On a laboratory furnace, a heat shutter slides out sideways on a table carried by two level rails. A sloping strut under each rail props its outer end from the cabinet. Distances run outward from the face of the cabinet lid's skirt, heights from the cabinet's top.

- Foot: bear on the skirt, an upright steel face that is flat from 4 to 40 mm below the top.
- Head: bear under the rail, a slotted profile 40 mm wide. Its underside is 400 mm up and it ends 410 mm out.
- Two brackets, 30 mm wide, hold the strut by its upper face. That face lies on the line from 20 mm inboard at height 0 to 366 mm out at height 400 mm, a slope of 46°. Each bracket has one 9 mm hole toward the strut, 70 mm along the face from an end of this line.
- Let the brackets shift a little while the rail is levelled.
- Load: table and drive weigh about 21 kg (estimate); assume that the two struts carry it all.
- Dry indoor air. We need 100 a year.

This is a short strut with two bearing ends and a face that takes a bracket anywhere along it. Slotted 40 × 40 mm profile in 6063-T6 aluminium does that with two saw cuts and no drilling: nuts in the upper slot hold both brackets and slide while the rail is levelled. It is anodised, and its width matches the rail's.

Strength doesn't decide the section. The push along each strut is 21 × 9.81 / 2 / sin 46° = 143 N, and on about 740 mm² of metal that is 0.2 MPa.

The ends matter more. The foot is cut upright, so it lies flat against the lid's skirt and passes the sideways thrust into it. The head is cut level, so it lies flat under the rail. With square ends, only an edge would touch at either place. The strut measures 567 mm along its axis. At 46° the head's face is 56 mm long, of which 44 mm lies under the rail before the rail ends.

CAD program (OpenSCAD, mm):

```openscad
// Brace, drawn standing on end: z runs along its axis from the middle of the foot's face, and +y is its upper face.
// The sizes below count outward from the cabinet's middle, with the skirt's face at 300, and upward from the floor.

$fn = 96;

CABINET = 600;
CABINET_TOP = 680;
PROFILE = 40;
CORE_D = 6.8;
POST_X = 180;
BAY_X = POST_X + PROFILE / 2;
RAIL_Z = 1100;
STUB_L = 80;
RAIL_UNDER = RAIL_Z - PROFILE / 2;
BRACE_ANGLE = 46;
BRACE_LOW_X = BAY_X + STUB_L;
BRACE_FOOT_Z = CABINET_TOP + (CABINET / 2 - BRACE_LOW_X) * tan(BRACE_ANGLE) - PROFILE / 2 / cos(BRACE_ANGLE);
BRACE_L = (RAIL_UNDER - BRACE_FOOT_Z) / sin(BRACE_ANGLE);

// 40 x 40 with four slots I8.
module profile_section() {
    half_slot = [[21, 4.1], [15.5, 4.1], [15.5, 10], [12, 10], [7.75, 5.75]];
    difference() {
        offset(r = 4) square(PROFILE - 8, center = true);
        for (a = [0, 90, 180, 270])
            rotate(a)
                polygon(concat(half_slot, [for (i = [len(half_slot) - 1 : -1 : 0]) [half_slot[i].x, -half_slot[i].y]]));
        circle(d = CORE_D);
        for (x = [-15, 15], y = [-15, 15])
            translate([x, y]) circle(3);
    }
}

// Side view of the mitred ends, wider than the profile.
module brace_side() {
    foot = PROFILE * tan(BRACE_ANGLE);
    head = PROFILE / tan(BRACE_ANGLE);
    polygon([
        [-PROFILE, -foot], [PROFILE, foot],                     // upright foot, against the lid's skirt
        [PROFILE, BRACE_L - head], [-PROFILE, BRACE_L + head],  // level head, under the rail
    ]);
}

intersection() {
    translate([0, 0, -PROFILE])
        linear_extrude(height = BRACE_L + 2 * PROFILE, convexity = 10)
            profile_section();
    rotate([90, 0, 90])
        linear_extrude(height = 2 * PROFILE, center = true)
            brace_side();
}
```
